A ring is needed to hold 28 magnets round the outside of a motor and close their magnetic circuit. It turns at up to 900 rpm and passes 2.5 N m to an aluminium plate. Production is 1,500 a year.

From the plate's flange, on which the ring stands:
- Plate: flange 69 mm across; spigot 66.76 mm across and 4.3 mm long. It runs warm.
- Magnets: outer faces at radius 33.05 mm, from 6.1 to 19.6 mm high, glued in.
- Fixed housing: begins at 20.5 mm. Leave 0.6 mm free.
- Nothing may stand outside the flange.
- The outer surface is visible, in a dry room.

The ring must carry flux, so it is mild steel, turned from tube and painted black. Outside, bore and seat are cut in one chucking, which keeps the magnets concentric with the spigot.

The outside matches the flange at 69 mm. A 66.2 mm bore leaves 0.05 mm for glue behind the magnets and a wall of 1.4 mm. The length is 19.9 mm: it covers the magnets and keeps 0.6 mm to the housing.

The lower 4.5 mm opens to 66.8 mm and slips over the spigot. I bond this joint, since the warm aluminium grows more than the steel and would stretch a pressed ring. Torque asks little of the adhesive: 2.5 N m at 33.4 mm is 75 N over about 900 mm², or 0.08 MPa.

The model, in build123d:

```python
"""Rotor drum. The rotor's flux return; z = 0 is the end that stands on the plate's flange."""

from build123d import *

BODY_D = 69
ROTOR_H = 20.9
EDGE = 0.3  # broken edges and small lead-ins
STATOR_D = 62.5
AIR_GAP, BOND_LINE = 0.3, 0.05
MAGNET_T = 1.5
MAGNET_R = STATOR_D / 2 + AIR_GAP
DRUM_BORE = 2 * (MAGNET_R + MAGNET_T + BOND_LINE)
DRUM_SEAT = 66.8
DRUM_SEAT_L = 4.5
FLANGE_T = 1
DRUM_L = ROTOR_H - FLANGE_T
UP = (Align.CENTER, Align.CENTER, Align.MIN)


def rims(part, *places):
    """The circular edges at each (diameter, height)."""
    return [e for e in part.edges().filter_by(GeomType.CIRCLE)
            if any(abs(2 * e.radius - d) < 1e-3 and abs(e.arc_center.Z - z) < 1e-3 for d, z in places)]


with BuildPart() as drum:
    Cylinder(BODY_D / 2, DRUM_L, align=UP)
    Hole(DRUM_BORE / 2)
    Cylinder(DRUM_SEAT / 2, DRUM_SEAT_L, align=UP, mode=Mode.SUBTRACT)
    chamfer(rims(drum, (BODY_D, DRUM_L), (DRUM_BORE, DRUM_L), (DRUM_SEAT, 0)), EDGE)

result = drum.part
```
